On a drawing toy, this spring is the right arm of a figure. It runs from the shoulder to a hand that rides on the pen, and should look like an arm while hardly pulling.

From the shoulder screw, which points forward, the hand's screw lies 33.7 mm inward, 81.2 mm forward and 9.6 mm down in the middle position. That screw is upright, inside the hollow palm. The palm's rear edge is 6 mm behind it and has a notch for wire. Both screws are 2.3 mm thick with 4.4 mm heads.

As the pen moves, the distance between the screws changes from about 70 to 135 mm, 50 times a minute. The pen rests on the paper with as little as 0.07 N, so the pull may not exceed 0.06 N. Children will handle it with bare hands, and it must not rust. Quantity: 50,000 a year.

The screws are 88.5 mm apart in the middle position, so at 135 mm the spring has stretched by about 46 mm. To stay under 0.06 N it needs a rate below 0.0013 N/mm.

A wide coil of very thin wire gives that. I take 0.2 mm stainless spring steel, 8.8 mm mean diameter and 17.5 turns: 70,000 × 0.2⁴/(8 × 8.8³ × 17.5) = 0.0012 N/mm, or 0.055 N at full stretch. At 9 mm across it still reads as an arm.

The coil is open, with a pitch of 4.4 mm, and is made straight to its length in the middle position. It can therefore also shorten, and bows a little when it does.

Each end is an eye of 2.4 mm inside, wrapped 230° round its screw and small enough to stay under the head. The shoulder's eye stands upright and the palm's lies flat, with a straight piece through the notch. A wire former makes coil and eyes in one run.

The model, in CadQuery:

```python
"""Right arm spring."""

from math import acos, atan2, ceil, cos, degrees, pi, radians, sin, sqrt
import cadquery as cq
from cadquery import Edge, Location, Plane, Vector

DECK = 20
ARM_AXIS = Vector(-52, 38)
UNIT = Vector(-43, -22, DECK)
OUTPUT_AXIS = Vector(19, 17.5)
CRANK_AXIS = Vector(UNIT.x, UNIT.y) + OUTPUT_AXIS
SOCKET_RADII = ((6, 11.5), (6.5, 12), (5.6, 11))
CRANK_ANGLE, THROW = 88, SOCKET_RADII[0][0]
ARM_PIN = Vector(54, -8)
LINK_HOLES = (18.5, 25.5)
HOLDER_AT = 117.8
PEN_OFFSET = 18.8
FIGURE = Vector(56.5, 69)
TORSO_Z = 112.5
SHOULDER_X = 46
SHOULDER_FACE = 6
HANDS_Z, HANDS_ANGLE = 107.3, -10
PALM = Vector(11.8, -1.6)
PALM_SPLAY = 27
PALM_L = 23.7
PALM_SCREW = PALM_L - 6
COIL_R, COIL_X, COIL_GAP, COIL_EYE_R, EYE_WRAP = 4.4, 41.8, 2.2, 1.3, 230
COIL_WIRE, COIL_TURNS = 0.2, 17


def polar(radius, angle):
    return Vector(radius * cos(radians(angle)), radius * sin(radians(angle)))


def heading(v):
    return degrees(atan2(v.y, v.x))


def arm_angle(crank):
    span = CRANK_AXIS + polar(THROW, crank) - ARM_AXIS
    return heading(span) + degrees(acos((span.Length**2 + ARM_PIN.Length**2 - LINK_HOLES[0] ** 2) / (2 * span.Length * ARM_PIN.Length))) - heading(ARM_PIN)


ARM_ANGLE = arm_angle(CRANK_ANGLE)
HOLDER = ARM_AXIS + polar(HOLDER_AT, ARM_ANGLE)
PEN = HOLDER + polar(PEN_OFFSET, ARM_ANGLE - 90)
HANDS_PLACE = Location((PEN.x, PEN.y, HANDS_Z), (0, 0, 1), HANDS_ANGLE)
FRONT = Plane.named("XZ")  # x to the right, y up, its normal toward the viewer


def palm_plane(side):
    """At the front of one palm; y runs back along the wrist."""
    return Plane(Vector(side * PALM.x, PALM.y), polar(1, -side * PALM_SPLAY), Vector(0, 0, 1))


def shoulder(side):
    """The middle of an arm spring's eye under the shoulder screw."""
    return Vector(FIGURE.x + side * SHOULDER_X, FIGURE.y - SHOULDER_FACE - COIL_WIRE / 2, TORSO_Z)


def wrist(side):
    """At the eye under the screw in the palm; y runs back along the wrist."""
    return Plane(HANDS_PLACE * palm_plane(side).location * Location((0, PALM_SCREW, -COIL_R)))


def biarc(p, s, q, t):
    """Where two arcs meet that lead from p along s to q along t."""
    chord, both, spread = q - p, s + t, 2 * (1 - s.dot(t))
    reach = (sqrt(chord.dot(both) ** 2 + spread * chord.dot(chord)) - chord.dot(both)) / spread
    return (p + q + (s - t) * reach) * 0.5


def flow(edges, point, way):
    """Two tangent arcs that lead on from the last edge to a point, where they run along the way."""
    last = edges[-1]
    for end in (biarc(last.positionAt(1), last.tangentAt(1), point, way), point):
        last = edges[-1]
        edges.append(Edge.makeTangentArc(last.positionAt(1), last.tangentAt(1), end))


def on_coil(coil, share):
    """At a share of a coil's length; x points outward and y along the wire. A coil is its plane, radius, pitch and turns."""
    plane, radius, pitch, turns = coil
    turned = Location((0, 0, pitch * turns * share), (0, 0, 1), 360 * turns * share)
    return Plane(plane.location * turned * Location((radius, 0, 0)))


def wind(edges, coil):
    """The coil's turns, on from the last edge."""
    _, radius, pitch, turns = coil
    steps = ceil(3 * turns)
    for k in range(1, steps + 1):
        on = on_coil(coil, k / steps)
        rise = pitch / (2 * pi * radius) * (k < steps)
        flow(edges, on.origin, (on.yDir + on.zDir * rise).normalized())


def arm_coil(side):
    """A straight coil from beside the shoulder screw, where its origin lies, to the back of the palm."""
    start = Vector(side * (COIL_X - SHOULDER_X), -COIL_GAP)
    span = wrist(side).toWorldCoords((0, PALM_L - PALM_SCREW + COIL_GAP, COIL_R)) - shoulder(side) - start
    up, turns = span.cross(Vector(0, 0, 1)).cross(span), COIL_TURNS + side / 4 + 1 / 4
    return Plane(start, up * side, span), COIL_R, span.Length / turns, turns


def arm_spring_path(side):
    """The wire from its eye at the shoulder, through the coil, to its eye in the palm; from the shoulder screw."""
    coil, palm = arm_coil(side), Plane(Location(shoulder(side) * -1) * wrist(side).location)
    first, inside = on_coil(coil, 0), palm.toWorldCoords((COIL_EYE_R, PALM_L - PALM_SCREW - 0.6))
    eye = Edge.makeThreePointArc(*(FRONT.toWorldCoords(polar(side * COIL_EYE_R, 10 - a)) for a in (EYE_WRAP, EYE_WRAP / 2, 0)))
    edges = [eye, Edge.makeLine(eye.positionAt(1), eye.positionAt(1) + eye.tangentAt(1) * 2)]
    flow(edges, first.origin, first.yDir)
    wind(edges, coil)
    flow(edges, inside, palm.yDir * -1)
    edges.append(Edge.makeLine(inside, palm.toWorldCoords((COIL_EYE_R, 0))))
    edges.append(Edge.makeThreePointArc(*(palm.toWorldCoords(polar(COIL_EYE_R, -a)) for a in (0, EYE_WRAP / 2, EYE_WRAP))))
    return eye, cq.Wire.assembleEdges(edges)


eye, path = arm_spring_path(1)
d = COIL_WIRE

result = (
    cq.Workplane(Plane(eye.positionAt(0), Vector(0, 1, 0), eye.tangentAt(0)))
    .circle(d / 2)
    .sweep(path, transition="transformed")
)
```
